An actuator's hexagonal rod runs through a liner and a wiper, which wear. This part carries both and lets a dealer change them from the front. Datum: its own front face.

- Actuator head: 73 mm bore, 29 mm deep, with three M4 threads at 90°, 210° and 330° and a 4 mm pin at 270°, all on a 60 mm circle. The pin stands 4.5 mm out of the floor.
- The machine locates on the same diameter, over the 2 mm that stand proud of the head.
- Rod: 38 mm across flats, 42.6 mm over its rounded corners, flat on top.
- Liner: hexagon 47.95 mm across flats, corners R5, 24.5 mm long, against the head's floor.
- Wiper: hexagon 46 mm across flats, corners R5, 4.5 mm thick, to be squeezed to 4 mm in front of the liner.
- The rod puts 25 N·m into the liner.
- IP65; it must come out after years in place.
- 600 a year, plus spares.

Outside it is round and inside hexagonal, so it is turned from 6061 bar and then milled. The length is 31 mm: 29 in the head and 2 proud as the machine's pilot.

The inside steps open toward the rear. A 2.5 mm front lip with a 38.6 mm opening holds the wiper, a 4 mm pocket squeezes its rim, and the 48 mm pocket behind takes the liner. Both parts go in from behind and the head's floor shuts them in.

Torque leaves through the pin: 25 N·m at 30 mm is 833 N, or 50 MPa on 4 × 4.2 mm of aluminium, less the pin's chamfer. An O-ring groove seals the outside. The screw holes lead past it, so each M4 button head presses on a soft 1 mm sealing ring; ring and head take 3.2 mm of the 3.5 mm sink.

The three screw holes lie over the hexagon's flats, where 3 mm of wall remains. They are tapped M6 for 10 mm, and the M4 screws pass freely through the 5 mm core. With those screws out, a puller uses the M6 threads.

The part in CadQuery (millimetres):

```python
"""Cartridge."""

import math
import cadquery as cq

LEAD_IN = 0.5
SPIGOT_PLAY = 0.08
PITCH = {3: 0.5, 4: 0.7, 6: 1, 8: 1.25}
PILOT_D, PILOT_PROUD = 73, 2
CARTRIDGE_SEAT = 29
CARTRIDGE_L = PILOT_PROUD + CARTRIDGE_SEAT
CARTRIDGE_PCD, CARTRIDGE_SINK_D, CARTRIDGE_SINK = 60, 8.2, 3.5
PULLER_D, PULLER_TAP = 6, 10  # the M4 screws pass freely through M6 threads, by which a puller draws the cartridge out
OPENING_AF, OPENING_R = 38.6, 3
CARTRIDGE_LIP, WIPER_AF, LINER_AF, LINER_R = 2.5, 46, 48, 5
GLAND_W = 2.8
GLAND_DEEP = 1.5
CARTRIDGE_GLAND_Z = 9
WIPER_T = 4.5
WIPER_SQUEEZE = 0.5
LINER_Z = CARTRIDGE_LIP + WIPER_T - WIPER_SQUEEZE
CARTRIDGE_DOWEL_D = 4
DOWEL_DEEP = 6.5
DOWEL_SLIP = 0.03


def polar(radius, angle):
    return radius * math.cos(math.radians(angle)), radius * math.sin(math.radians(angle))


def circle_of(pcd, count, start=0):
    return [polar(pcd / 2, start + 360 * k / count) for k in range(count)]


CARTRIDGE_HOLES = circle_of(CARTRIDGE_PCD, 3, 90)
CARTRIDGE_DOWEL = polar(CARTRIDGE_PCD / 2, 270)


def ring(bore, outside, length, z=0):
    return cq.Workplane("XY", origin=(0, 0, z)).circle(outside / 2).circle(bore / 2).extrude(length)


def hexagon(across_flats, radius, length, z=0):
    """A hexagonal prism with round corners and a flat on top."""
    return (
        cq.Workplane("XY", origin=(0, 0, z))
        .polygon(6, across_flats / math.cos(math.radians(30)))
        .extrude(length)
        .edges("|Z")
        .fillet(radius)
    )


def drill_point(d):
    return d / 2 / math.tan(math.radians(59))


def blind_hole(d, depth):
    """What a drill takes out below z = 0."""
    return (
        cq.Workplane("XZ")
        .polyline([(0, 0), (0, -depth - drill_point(d)), (d / 2, -depth), (d / 2, 0)])
        .close()
        .revolve(360, (0, 0, 0), (0, 1, 0))
    )


def front_holes(points, d, depth):
    return cq.Workplane("XY").pushPoints(points).circle(d / 2).extrude(depth)


CARTRIDGE_D = PILOT_D - SPIGOT_PLAY
CARTRIDGE_GLAND_D = PILOT_D - 2 * GLAND_DEEP
PULLER_CORE = PULLER_D - PITCH[PULLER_D]

cartridge = (
    cq.Workplane("XY")
    .circle(CARTRIDGE_D / 2)
    .extrude(CARTRIDGE_L)
    .edges("%CIRCLE")
    .chamfer(LEAD_IN)
    .cut(ring(CARTRIDGE_GLAND_D, PILOT_D, GLAND_W, CARTRIDGE_GLAND_Z))
    .cut(hexagon(OPENING_AF, OPENING_R, CARTRIDGE_L))
    .cut(hexagon(WIPER_AF, LINER_R, CARTRIDGE_L, CARTRIDGE_LIP))
    .cut(hexagon(LINER_AF, LINER_R, CARTRIDGE_L, LINER_Z))
    .cut(front_holes(CARTRIDGE_HOLES, CARTRIDGE_SINK_D, CARTRIDGE_SINK))
    .cut(front_holes(CARTRIDGE_HOLES, PULLER_D, CARTRIDGE_SINK + PULLER_TAP))
    .cut(front_holes(CARTRIDGE_HOLES, PULLER_CORE, CARTRIDGE_L))
    .cut(blind_hole(CARTRIDGE_DOWEL_D + DOWEL_SLIP, DOWEL_DEEP).translate((*CARTRIDGE_DOWEL, CARTRIDGE_L)))
)

result = cartridge
```
